Please design the abutment from which a screw pushes a track's idler axle rearward. It stands on a flat plate. Take the plate's face and the axle's height as datum.

The plate has two clearance holes for M3, one 7 mm above and one 7 mm below the axle's height. The screws come through from behind and reach 5 mm past the face. On the same face stands the axle's collar, 12 mm in diameter and 7 mm long. Its axis is normally 13 mm behind the line of the holes. It must be able to move 2 mm nearer and 6 mm farther. An M4 × 16 cap screw, parallel to the plate, does the pushing with up to 43 N.

Students adjust it with a hex key. Eighty a year.

The load is small, so travel and thread decide the shape. I mill the block from 6061-T6 flat bar, 6 × 22 mm and 11 mm tall, and powder coat it with the threads masked.

The 6 mm thickness gives the M4 screw more than eight turns. It leaves 2 mm to the collar at its nearest. At full take-up the head of the 16 mm screw just reaches the block, so a thicker block would cost travel.

The M4 hole lies 4 mm above the plate, where the screw meets the 7 mm collar near its middle.

Two M3 threads, 6.5 mm deep, enter from the base 14 mm apart. They leave 3.5 mm of metal to the M4 hole. Their drillings go 8 mm deep, and 3 mm of the block's height closes them.

CAD program (FreeCAD, mm):

```python
"""Tension block."""

import FreeCAD as App
import Part
from FreeCAD import Vector

PITCH = {2.5: 0.45, 3: 0.5, 4: 0.7, 6: 1}
BLOCK_T = 6
BLOCK_H = 22
BLOCK_OUT = 11
BLOCK_CORNER = 1
BLOCK_SCREWS = 14
BLOCK_TAPPED = 6.5
PUSH_OUT = 4

block = Part.makeBox(BLOCK_T, BLOCK_H, BLOCK_OUT, Vector(-BLOCK_T / 2, -BLOCK_H / 2, 0))
corners = [e for e in block.Edges if e.BoundBox.ZLength > BLOCK_OUT / 2]
block = block.makeFillet(BLOCK_CORNER, corners)

for way in (-1, 1):
    foot = Vector(0, way * BLOCK_SCREWS / 2, 0)
    block = block.cut(Part.makeCylinder(3 / 2, BLOCK_TAPPED, foot))
    block = block.cut(Part.makeCylinder((3 - PITCH[3]) / 2, BLOCK_TAPPED + 3 * PITCH[3], foot))

block = block.cut(Part.makeCylinder(4 / 2, 2 * BLOCK_T, Vector(-BLOCK_T, 0, PUSH_OUT), Vector(1, 0, 0)))

result = block
Part.show(result)
```
